A quadcopter's battery, 74 x 37 x 42 mm and 212 g, is strapped onto a metal roof plate, and this piece between them must stop it sliding and keep it off the screws. With x from the body's centre toward the tail, the pack covers x = −35 to 39. Screw heads 5.7 mm across and 1.65 mm high stand at x = −37, y = ±12.5. Flush screws 6.7 mm across lie at x = 26.5, y = ±12.5, and must stay accessible. The strap's slots begin 17.75 mm either side of the centreline. The plate has windows 16 mm wide from x = −26 to −10 and from −4 to 16. We need 300 a year, for dry outdoor use.

Grip and a little give point to rubber. EPDM stands sun and weather, and a self-adhesive sheet can be cut to outline without a mould.

The pack's front end overlaps the raised screw heads by just under 1 mm. A 3 mm sheet holds it 1.35 mm above them, which leaves room for the rubber to compress when the strap is pulled tight.

The pad runs from x = −31 to 22 and is 30 mm wide. It stops short of all four screws, so the roof can come off without peeling the pad, and it keeps clear of the strap's slots.

Two windows repeat those in the plate. They save weight, and no adhesive is left exposed over the openings.

CAD program (build123d, mm):

```python
"""Battery pad."""

from build123d import *

WINDOW_W, WINDOW_CORNER = 16, 3  # as in the roof plate; the battery covers them
PAD_WINDOWS = [(-26, -10), (-4, 16)]
PAD_X, PAD_HALF, PAD_T, PAD_R = (-31, 22), 15, 3, 3  # it ends short of the top plate's screws and lifts the pack over their heads


def windows(spans):
    """A plate's windows on the x axis; spans: from and to."""
    with BuildSketch(mode=Mode.PRIVATE) as shape:
        for start, end in spans:
            with Locations(((start + end) / 2, 0)):
                RectangleRounded(end - start, WINDOW_W, WINDOW_CORNER)
    return shape.sketch


with BuildPart() as pad:
    with BuildSketch():
        with Locations((sum(PAD_X) / 2, 0)):
            RectangleRounded(PAD_X[1] - PAD_X[0], 2 * PAD_HALF, PAD_R)
        add(windows(PAD_WINDOWS), mode=Mode.SUBTRACT)
    extrude(amount=PAD_T)

result = pad.part
```
